Twenty a year of a bracket that holds a small gearmotor upright, shaft down, over the gear that swivels a robot's finger. Datum: motor axis at the floor plate's top face, z up.
- Gearmotor: 17 mm across, face at z 10, with a 7 mm pilot 1 mm high and two M2 threads at y ±6.
- Its pinion is 25.6 mm across the teeth, from z 3.5 to 7.5, and meshes on the -x side with 0.1 mm of backlash. The wheel there has its axis 44.8 mm away, 16° to one side of -x or the other, and comes within 11.2 mm of the motor's axis.
- The floor plate has a slot 9.03 mm wide, centred at x 18.5, 24 mm long in y and 1.5 mm deep, with M3 threads at (18.5, ±5). The slot is what fixes the gears' centre distance, but for the leg's play along y.
- Tooth force: 35 N at z 5.5.
- Dry indoor air, up to about 60 °C inside the housing.

The gears' distance depends chiefly on two features of this part: the motor's pilot hole and the leg that stands in the slot. I cut both in the same set-up, from below, and hold the leg's 9 mm width to 0.015 mm either way. It then goes into the slot with almost no shake. Along the slot only the screws place it. Their holes leave 0.2 mm either way, which shifts the gears' distance by 0.2 x sin 16° = 0.06 mm and takes at most 0.04 mm of the 0.1 mm of backlash.

The leg stands on the side away from the wheel, from x 14 to 23, and clears the pinion's teeth by 1.2 mm. A shelf 2 mm thick reaches over the pinion, 0.5 mm above the teeth. That keeps the tooth force 4.5 mm from the gearhead's face and spares its bearings. With so little room, the two M2 heads are sunk in the shelf's underside.

It is milled from 6061 in two set-ups. Two counterbored M3 screws run down the leg into the plate.

The part in OpenSCAD (millimetres):

```openscad
// Motor mount. Holds a swivel motor upright over its pinion. Its leg stands in a slot of the floor plate, which sets the gears' distance. Here z counts from 35 mm below that plate's top face.

$fn = 96;

SLIP = 0.02;
CLEARANCE = [[2, 2.2], [2.5, 2.7], [3, 3.4], [4, 4.5], [6, 6.6]];
COUNTERBORE = [[3, 6], [4, 8], [6, 11]];
SUNK_HEAD = 2.24;  // ISO 10642 head, in diameters
PALM_HEIGHT = 29;
PLATE = 6;
FLOOR_TOP = PALM_HEIGHT + PLATE;
SCREW_SINK = 3.2;
MOTOR_PILOT = 7;
MOTOR_SCREWS = [[0, -6], [0, 6]];
MOTOR_WALL = 2;
SWIVEL_MOTOR_Z = 45;
MOUNT_WIDTH = 19;
MOUNT_LEG = [14, 23];
MOUNT_SCREWS = [[18.5, -5], [18.5, 5]];
MOUNT_SINK = 1.5;
LEG_HEIGHT = SWIVEL_MOTOR_Z - FLOOR_TOP + MOUNT_SINK;
EPS = 0.01;

function span(pair) = pair[1] - pair[0];

module on_top(points, z) {
    for (p = points)
        translate([p[0], p[1], z])
            children();
}

module underneath(points, z) {
    for (p = points)
        translate([p[0], p[1], z])
            rotate([180, 0, 0])
                children();
}

// Cutters go down from the origin
module hole(d, depth, lead = 0) {
    translate([0, 0, -depth])
        cylinder(d = d, h = depth + EPS);
    if (lead > 0)
        translate([0, 0, -lead])
            cylinder(r1 = d / 2, r2 = d / 2 + lead + EPS, h = lead + EPS);
}

module sunk_hole(d, depth) {
    clearance = lookup(d, CLEARANCE);
    hole(clearance, depth, (SUNK_HEAD * d - clearance) / 2);
}

module counterbored_hole(d, depth, sink) {
    hole(lookup(d, CLEARANCE), depth);
    hole(lookup(d, COUNTERBORE), sink);
}

module mount() {
    difference() {
        union() {
            translate([0, 0, SWIVEL_MOTOR_Z - MOTOR_WALL])
                linear_extrude(MOTOR_WALL) {
                    circle(d = MOUNT_WIDTH);
                    translate([0, -MOUNT_WIDTH / 2])
                        square([MOUNT_LEG[1], MOUNT_WIDTH]);
                }
            translate([MOUNT_LEG[0], -MOUNT_WIDTH / 2, SWIVEL_MOTOR_Z - LEG_HEIGHT])
                cube([span(MOUNT_LEG), MOUNT_WIDTH, LEG_HEIGHT]);
        }
        on_top([[0, 0]], SWIVEL_MOTOR_Z)
            hole(MOTOR_PILOT + SLIP, MOTOR_WALL + EPS);
        underneath(MOTOR_SCREWS, SWIVEL_MOTOR_Z - MOTOR_WALL)
            sunk_hole(2, MOTOR_WALL + EPS);
        on_top(MOUNT_SCREWS, SWIVEL_MOTOR_Z)
            counterbored_hole(3, LEG_HEIGHT + EPS, SCREW_SINK);
    }
}

mount();
```
